- Base of a benchtop pump; carries drive, controls and mains fittings, and earths them.
- Datum: x from centreline, y from front face, z from floor underside.
- Slides into a sleeve 130 wide, 142 high inside; M4 screws below at x ±54, y 34/154.
- Front: 13 mm shaft at (-15, 48). From it, 12 mm posts at (±32.5, 26), (±32.5, -16); M4 at (±23, 8), (0, -24).
- Controls at x 48.5: M8 bushings, z 95 (300° dial), 72, 26; first and last flatted.
- Rear: 93 mm air outlet at (-15, 63), M3 studs ±27.6, ±44.6 from it; flatted 12 mm fittings at (48.5, 37), (-54, 15); 13.5 mm socket at (48.5, 15), M3 ±11 beside it.
- Tie plate between panels, 184 long: M3 at x ±32, z 135.
- Motor support: M4 at x -29/-1, y 129.4, adjustable ±2. Earth stud: (-42, 160).
- Drive 2.5 kg; cooling air from below; 2,000 yearly.

Front, floor and rear are one U of 2 mm 5052 aluminium, laser-cut and folded twice with a 2 mm inside radius. One sheet gives one earth path and sets the panels 184 mm apart without joints. At 128 mm wide and 141 high it leaves 1 mm to the sleeve on each side and above.

Two millimetres hold fewer than three M4 threads, so the floor gets 5.4 mm holes for clinch nuts at the sleeve's screws. The motor support has slots of 8 × 4.8 mm, which give an M4 screw its ±2 mm. Bushings that must not turn get holes with two flats; the lamp's hole is round.

Nine slots of 56 × 4 mm in the floor let in air through about 1,980 mm². Ten dial marks are engraved 0.3 mm deep over 300°. The sheet is painted black, with the earth point masked.

CAD program (CadQuery, mm):

```python
"""Chassis. z = 0 is the bench under the pump's feet, 9 mm below the floor's underside, so z here is the brief's plus 9."""

import cadquery as cq

HEIGHT = 152
FOOT_H = 8
COVER_T = 1
M4_CLEAR = 4.8
CHASSIS_W, DEPTH, CHASSIS_T = 128, 188, 2
M4_CLINCH = 5.4
BASE_Z = FOOT_H + COVER_T
FLOOR_Z = BASE_Z + CHASSIS_T
PANEL_TOP = HEIGHT - COVER_T - 1
COVER_SCREWS = [(x, y) for x in (-54, 54) for y in (34, DEPTH - 34)]
VENT_L, VENT_W, VENTS = 56, 4, [(-15, 30 + 10 * i) for i in range(9)]  # air inlet in the floor
EARTH_AT = (-42, 160)
DECK_SCREWS = [(-32, 144), (32, 144)]
CONTROL_X, KNOB_Z, LAMP_Z, SWITCH_Z = 48.5, 104, 81, 35
FLAT = 0.5  # on both sides of the holes for bushings that must not turn
DIAL_SWEEP = 300
DIAL_TICKS = 10
TICK_R = 10.5
TICK_L = 3
TICK_W = 0.3
ENGRAVE = 0.3
FUSE_Z = 46
SOCKET_Z = 24
SOCKET_PITCH = 22
CORD_X = -54
SOCKET_D = 13.5
OPENING_D = 93
MESH_PITCH = 4.25
STUD_PITCH = (13 * MESH_PITCH, 21 * MESH_PITCH)
AXIS_X = -15
AXIS_Z = 57
BOSS_X = 32.5
BOSS_UP = 26
BOSS_DOWN = -16
BOSSES = [(-BOSS_X, BOSS_UP), (BOSS_X, BOSS_DOWN), (BOSS_X, BOSS_UP), (-BOSS_X, BOSS_DOWN)]
SHAFT_D = 12
MODULE = 0.5
PINION_TEETH = 12
WHEEL_TEETH = 48
CENTRES = MODULE * (PINION_TEETH + WHEEL_TEETH) / 2
MOTOR_Z = AXIS_Z + CENTRES
JOINT_Y = 13
GASKET_T = 0.5
GASKET_SQUEEZE = 0.09
POST_D = 12
PADS = [(23, 8), (-23, 8), (0, -24)]
CASE_L = 35
MOTOR_Y = JOINT_Y + GASKET_T - GASKET_SQUEEZE + CASE_L
MOTOR_L = 95
TAIL_X = 14
SADDLE_Y = MOTOR_Y + MOTOR_L
SADDLE_NUT_Y = -14
SADDLE_SLOT = 8
MESH_STUDS = [(AXIS_X + i * STUD_PITCH[0] / 2, MOTOR_Z + j * STUD_PITCH[1] / 2) for i in (-1, 1) for j in (-1, 1)]
SADDLE_SCREWS = [(AXIS_X + i * TAIL_X, SADDLE_Y + SADDLE_NUT_Y) for i in (-1, 1)]
SOCKET_SCREWS = [(CONTROL_X + i * SOCKET_PITCH / 2, SOCKET_Z) for i in (-1, 1)]
TICK_ANGLES = [90 + DIAL_SWEEP / 2 - i * DIAL_SWEEP / (DIAL_TICKS - 1) for i in range(DIAL_TICKS)]
FRONT_HOLES = [(SHAFT_D + 4, [(AXIS_X, AXIS_Z)]), (POST_D + 0.3, [(AXIS_X + x, AXIS_Z + z) for x, z in BOSSES]),
               (4.5, [(AXIS_X + x, AXIS_Z + z) for x, z in PADS]), (8.3, [(CONTROL_X, LAMP_Z)]), (3.4, DECK_SCREWS)]
REAR_HOLES = [(OPENING_D, [(AXIS_X, MOTOR_Z)]), (3, MESH_STUDS), (3.4, SOCKET_SCREWS + DECK_SCREWS), (SOCKET_D + 0.3, [(CONTROL_X, SOCKET_Z)])]
FLOOR_HOLES = [(M4_CLINCH, COVER_SCREWS), (4, [EARTH_AT])]
FRONT_KEYED, REAR_KEYED = (8.3, [(CONTROL_X, KNOB_Z), (CONTROL_X, SWITCH_Z)]), (12.3, [(CONTROL_X, FUSE_Z), (CORD_X, SOCKET_Z)])


def double_d(panel, d, centres):
    """A circle with two flats: the hole for a panel fitting that must not turn."""
    flats = panel.pushPoints(centres).rect(d - 2 * FLAT, d + 1).extrude(CHASSIS_T)
    return panel.pushPoints(centres).circle(d / 2).extrude(CHASSIS_T).intersect(flats)


inside = (
    cq.Workplane("XY", origin=(0, CHASSIS_T, FLOOR_Z))
    .box(CHASSIS_W, DEPTH - 2 * CHASSIS_T, HEIGHT, centered=(True, False, False))
    .edges("|X and <Z")
    .fillet(CHASSIS_T)
)
chassis = (
    cq.Workplane("XY", origin=(0, 0, BASE_Z))
    .box(CHASSIS_W, DEPTH, PANEL_TOP - BASE_Z, centered=(True, False, False))
    .edges("|X and <Z")
    .fillet(2 * CHASSIS_T)
    .cut(inside)
)

for y, holes, (keyed_d, keyed) in ((CHASSIS_T, FRONT_HOLES, FRONT_KEYED), (DEPTH, REAR_HOLES, REAR_KEYED)):
    panel = cq.Workplane("XZ", origin=(0, y, 0))
    chassis = chassis.cut(double_d(panel, keyed_d, keyed))
    for d, centres in holes:
        chassis = chassis.cut(panel.pushPoints(centres).circle(d / 2).extrude(CHASSIS_T))

floor = cq.Workplane("XY", origin=(0, 0, BASE_Z))
for d, centres in FLOOR_HOLES:
    chassis = chassis.cut(floor.pushPoints(centres).circle(d / 2).extrude(CHASSIS_T))
chassis = chassis.cut(floor.pushPoints(VENTS).slot2D(VENT_L, VENT_W).extrude(CHASSIS_T))
chassis = chassis.cut(floor.pushPoints(SADDLE_SCREWS).slot2D(SADDLE_SLOT, M4_CLEAR, 90).extrude(CHASSIS_T))

ticks = (
    cq.Workplane("XZ", origin=(CONTROL_X, 0, KNOB_Z))
    .polarArray(TICK_R + TICK_L / 2, TICK_ANGLES[-1], DIAL_SWEEP, DIAL_TICKS)
    .rect(TICK_L, TICK_W)
    .extrude(-ENGRAVE)
)
chassis = chassis.cut(ticks)

result = chassis
```
